- Knee pivot of a fuse carrier that must fold freely after years of standing still outdoors.
- Outer part: a bronze toggle with two arms, 7.5 mm thick, 32 mm apart inside and 47 mm over all. Its holes can be bored to suit.
- Inner part: a brass lug 31.2 mm wide with an 8 mm bore. A torsion spring with a 10 mm bore sits in a slot in its middle, 18.4 mm wide, which leaves an ear of 6.4 mm on each side.
- Load: 2.6 kN across the pivot when a fall is stopped, shared by both arms.
- It is fitted once, from one side, and must never come loose or squeeze the arms together.
- Quantity: 3,000 a year.

A plain rivet tightens whatever lies between its heads, and here that would pinch the lug, which has only 0.8 mm of side play. This one has a shoulder.

The shank is 7.92 mm in diameter, for 0.08 mm of play in the lug. It runs 39.5 mm from the head, through the first arm and the gap, and stands on the inner face of the second arm. Only a 6 mm tenon goes on through that arm. Heading it over clamps the one arm between shoulder and head, and the 32 mm gap stays as it was.

In shear the tenon is the weakest section: 1,300 N / 28.3 mm² = 46 MPa.

Bending weighs more. From the middle of each arm to the middle of the lug's ear beside it is 7.35 mm, so the shank bears up to 1,300 N × 7.35 mm = 9.6 N m, which is 196 MPa at its surface. Soft phosphor bronze begins to yield at about 150 MPa, so the surface gives a little. The shank folds only when its whole section yields, and that takes 150 MPa × (7.92 mm)³ / 6 = 12.4 N m.

The tenon is worked harder still. Where it meets the shoulder it bears up to 1,300 N × 3.75 mm = 4.9 N m, which is 230 MPa at its surface. Its whole section yields at 150 MPa × (6 mm)³ / 6 = 5.4 N m, and at somewhat less with the shear on top. It can't fold, though, because its hole holds it: as it gives, the load moves toward the shoulder and the lever shortens. At 150 MPa, 1,300 N / (6 mm × 150 MPa) = 1.4 mm of the hole's depth is enough to carry the load.

Both heads are 10.5 mm across and 3 mm high. Soft phosphor bronze can be headed cold without cracking, and doesn't rust in the knee. The blank is turned from bar.

The model, in build123d:

```python
"""Toggle rivet."""

from build123d import *

FORK_IN = 16
FORK_OUT = 23.5
KNEE_D = 8
KNEE_PLAY = 0.08
TENON_D = 6
RIVET_HEAD_D = 10.5
RIVET_HEAD_H = 3
DOWN = (Align.CENTER, Align.CENTER, Align.MAX)


def rivet_head():
    with BuildPart() as part:
        with BuildSketch(Plane.XZ):
            with BuildLine():
                side = Polyline((0, RIVET_HEAD_H), (0, 0), (RIVET_HEAD_D / 2, 0))
                TangentArc(side @ 0, side @ 1, tangent=(1, 0))
            make_face()
        revolve(axis=Axis.Z)
    return part.part


def rivet_blank(proud):
    """Its shoulder stands on the far arm of the toggle, so that setting it cannot pinch the knee."""
    with BuildPart() as part:
        add(rivet_head())
        Cylinder((KNEE_D - KNEE_PLAY) / 2, FORK_OUT + FORK_IN, align=DOWN)
        Cylinder(TENON_D / 2, 2 * FORK_OUT + proud, align=DOWN)
    return part.part


with BuildPart() as part:
    add(rivet_blank(0))
    with Locations(Pos(0, 0, -2 * FORK_OUT) * Rot(180, 0, 0)):
        add(rivet_head())

result = part.part
```
